A guided electric cylinder lifts its tooling plate on a central rod, and this shaft, one of a pair 114 mm apart, keeps the plate from turning through 3,000 km of travel in air with dust and some oil mist. With the plate's underside at rest as datum, the shaft's top sits in a 16.03 mm seat 3 mm deep in the plate, under a 5 mm floor with a 9 mm hole and a 15 mm counterbore above, and the shaft slides in a sealed 16 mm linear ball bush lying 16.5 to 72.5 mm below the datum, with 260 mm free beneath; it enters the bush from above at assembly. The plate rises 125 mm in work and 127 mm to its bumper, with the bush filled throughout, and a 20 N m twist puts 175 N sideways on the shaft at the plate, where it may bend 0.35 mm at most; 1,200 are needed a year.

The bush's balls roll directly on this shaft for 3,000 km, and a soft surface would groove. I therefore start from hardened and ground 16 mm h6 shafting, which already has the running surface, and only the ends need work.

The length adds up from the seat: 3 mm in the plate, 16.5 mm gap, 127 mm travel, 56 mm bush and 0.5 mm end chamfer make 203 mm. The full diameter then still reaches the bush's lower end at the bumper. The chamfer also leads the shaft past the bush's seals and balls.

At 125 mm of lift, 141.5 mm stands free. The 175 N bends it 175 x 141.5² x (141.5 + 56) / (3 x 206,000 x 3,217) = 0.348 mm, only just within the 0.35 mm allowed. Stress at the bush's mouth is 175 x 141.5 / 402 = 62 MPa.

One M8 thread, 17 mm deep in the top end, takes a screw through the plate. It lies in the soft core, where a tap can cut, with 4 mm of steel around it. A CBN insert faces the hard ends to length.

CAD program (CadQuery, mm):

```python
"""Guide shaft. Its top end is at z = 0, 3 mm above the plate's underside, and it runs downward."""

import math
import cadquery as cq

PITCH = {3: 0.5, 4: 0.7, 5: 0.8, 6: 1, 8: 1.25}  # coarse threads
CORE = {3: 2.5, 4: 3.3, 5: 4.2, 6: 5, 8: 6.8}  # tap drills
ROD_LEAD_IN = 0.5
SHAFT_D = 16
SHAFT_L = 203
SHAFT_THREAD = 17


def drilled_depth(d, thread):
    """A blind hole is drilled three pitches deeper than its thread."""
    return thread + 3 * PITCH[d]


def tapped_hole(d, thread):
    """The metal that a blind thread takes away, from z = 0 downward."""
    core, depth = CORE[d] / 2, drilled_depth(d, thread)
    return turned([(0, 0), (d / 2, 0), (d / 2, -thread), (core, -thread), (core, -depth), (0, -depth - core * math.tan(math.radians(20)))])


def turned(profile):
    return cq.Workplane("XZ").polyline(profile).close().revolve(360, (0, 0), (0, 1))


shaft = (
    cq.Workplane("XY")
    .circle(SHAFT_D / 2)
    .extrude(-SHAFT_L)  # h6 shafting for LM16
    .edges("%CIRCLE")
    .chamfer(ROD_LEAD_IN)
    .cut(tapped_hole(8, SHAFT_THREAD))
)

result = shaft
```
